Design the key mat for the control panel of a robotic mower that stands out in the rain. It lies between the panel and its circuit board. Heights are in mm from the board's top face; x and y are in the panel's frame.
- The panel's underside is at 11.1. Five tactile switches, tops at 5.15, sit at (20, ±35), (45, ±29) and (55, 0).
- The keys show round three sides of a separate stop key that spans x -1.5 to 48 and y ±27. The panel's openings for them end at x 61.2, y ±46.6, and its flat underside at x 63.9, y ±49.3. Tops lie on a sphere of radius 125 whose highest point is (27, 0, 31.6).
- The stop key has posts at (10, ±16) and (38, ±12). Each ends in a washer 9 across and, under it, a screw head 2.75 above a switch like the others and travels down 1.5; the switch itself moves about 0.25.
- Panel bosses about 6.2 across pass through at (6, 0), (24, ±19) and (46, 0), and 3 mm light pipes at (29, ±36).
- No water may reach the board. 20,000 a year.

Nine switches, four bosses and two light pipes sit under openings that rain can enter, so the mat has to be closed and elastic. I press it in silicone as one piece.

A 1.5 mm web lies against the panel. Its rim runs down to the board as a 1.8 mm skirt, and a 0.35 mm bead on top is squeezed against the panel when the board is screwed on. The holes for the bosses are 5.6 mm and those for the light pipes 2.7 mm, both undersized, so they grip and seal.

Under each key a 5 mm stem reaches down to its switch. The stop posts need more care, because they travel 1.5 mm and a switch only 0.25 mm. Each post has a well with a soft pad on its floor, 2.5 mm of silicone in all. The screw head meets it after about 0.25 mm, works the switch, and the pad takes up the remaining 1 mm.

CAD program (CadQuery, mm):

```python
"""Keypad. Heights are in the mower's frame: the board's top face, the brief's zero, is at z = 239.9."""

import math
import cadquery as cq

THIN = 2.5
SMALL_BOSS = 6
BOARD_THICK = 1.6
POD = [(-5, 0), (-2, -29), (9, -51), (61, -35), (64, 0)]
STOP = [(-1.5, 0), (1.3, -27), (46, -21), (48, 0)]
MAT = [(-0.8, -28.6), (9.6, -50), (60.2, -34.4), (63.2, 0)]
POD_CROWN, POD_R = (27, 0, 271.5), 125
POD_Z = 251
STOP_POSTS = [(10, -16), (10, 16), (38, -12), (38, 12)]
KEYS = [(20, -35), (45, -29), (55, 0), (45, 29), (20, 35)]
LAMPS = [(29, -36), (29, 36)]
SWITCH_HIGH = 5.15  # a 6 x 6 x 5 tactile switch
PANEL_BOARD_Z = 238.3
PANEL_BOARD_HOLES = [(6, 0), (24, -19), (24, 19), (46, 0)]


def mirrored(half):
    """A whole outline from its right half; points on the centre line stand once."""
    return list(half) + [(x, -y) for x, y in half[::-1] if y]


def level(z):
    return cq.Workplane("XY", origin=(0, 0, z))


def pegs(d, z0, z1, points, draft=1.0):
    """Bosses or core pins: d across at z0, narrowing toward z1 by their draft."""
    high = abs(z1 - z0)
    cone = cq.Solid.makeCone(
        d / 2,
        d / 2 - high * math.tan(math.radians(draft)),
        high,
        cq.Vector(0, 0, 0),
        cq.Vector(0, 0, 1 if z1 > z0 else -1),
    )
    return level(z0).pushPoints(points).eachpoint(lambda loc: cone.moved(loc), useLocalCoordinates=True)


def bores(d, z0, z1, points):
    return level(z0).pushPoints(points).circle(d / 2).extrude(z1 - z0)


def outline(points, radius, grown=0.0, kind="arc"):
    wire = cq.Wire.makePolygon([cq.Vector(x, y, 0) for x, y in points], close=True)
    wire = wire.fillet2D(radius, wire.Vertices())
    return wire.offset2D(grown, kind)[0] if grown else wire


def prism(wire, z0, z1):
    """The outline at z0, drawn straight to z1."""
    wire = wire.moved(cq.Location(cq.Vector(0, 0, z0)))
    return level(z0).newObject([wire]).toPending().extrude(z1 - z0)


def under_crown():
    """The ball on whose cap the tops of the keys lie."""
    x, y, z = POD_CROWN
    return cq.Workplane("XY", origin=(x, y, z - POD_R)).sphere(POD_R, direct=(0, 1, 0))


def keys(z0, z1):
    """Five keys round three sides of the stop key."""
    high = z1 - z0
    return (
        prism(outline(mirrored(POD), 8, -3), z0, z1)
        .cut(prism(outline(mirrored(STOP), 3, 0.8, "intersection"), z0, z1))
        .cut(level(z0).rect(40, 2 * 27.5).extrude(high))
        .cut(level(z0).center(33, 0).rect(1.8, 120).extrude(high))
        .cut(level(z0).pushPoints([(56, -14), (56, 14)]).rect(24, 1.8).extrude(high))
    )


def mat_outline(inset=0.0):
    return outline(mirrored(MAT), 7, -inset)


board = PANEL_BOARD_Z + BOARD_THICK
switch = board + SWITCH_HIGH

keypad = keys(POD_Z, 275).intersect(under_crown())
# A closed mat keeps rain from the board: its skirt presses a bead on the panel, and it grips the four bosses
mat = prism(mat_outline(), board, POD_Z + 0.35).cut(prism(mat_outline(1.2), POD_Z, POD_Z + 0.35))
keypad = (
    keypad.union(mat)
    .cut(prism(mat_outline(1.8), board, POD_Z - 1.5))
    .union(pegs(5, POD_Z - 1, switch, KEYS, 3))
    .union(pegs(14, POD_Z - 1, switch, STOP_POSTS))
    .cut(bores(2.7, POD_Z - 2, 275, LAMPS))
    .cut(bores(SMALL_BOSS - 0.4, POD_Z - 2, POD_Z, PANEL_BOARD_HOLES))
)
# In a well under each post of the stop key, a pad on its switch takes up the overtravel
keypad = keypad.cut(pegs(11.6, POD_Z, switch + 1.2, STOP_POSTS)).union(
    pegs(6, switch + 1, switch + THIN, STOP_POSTS, 3)
)

result = keypad
```
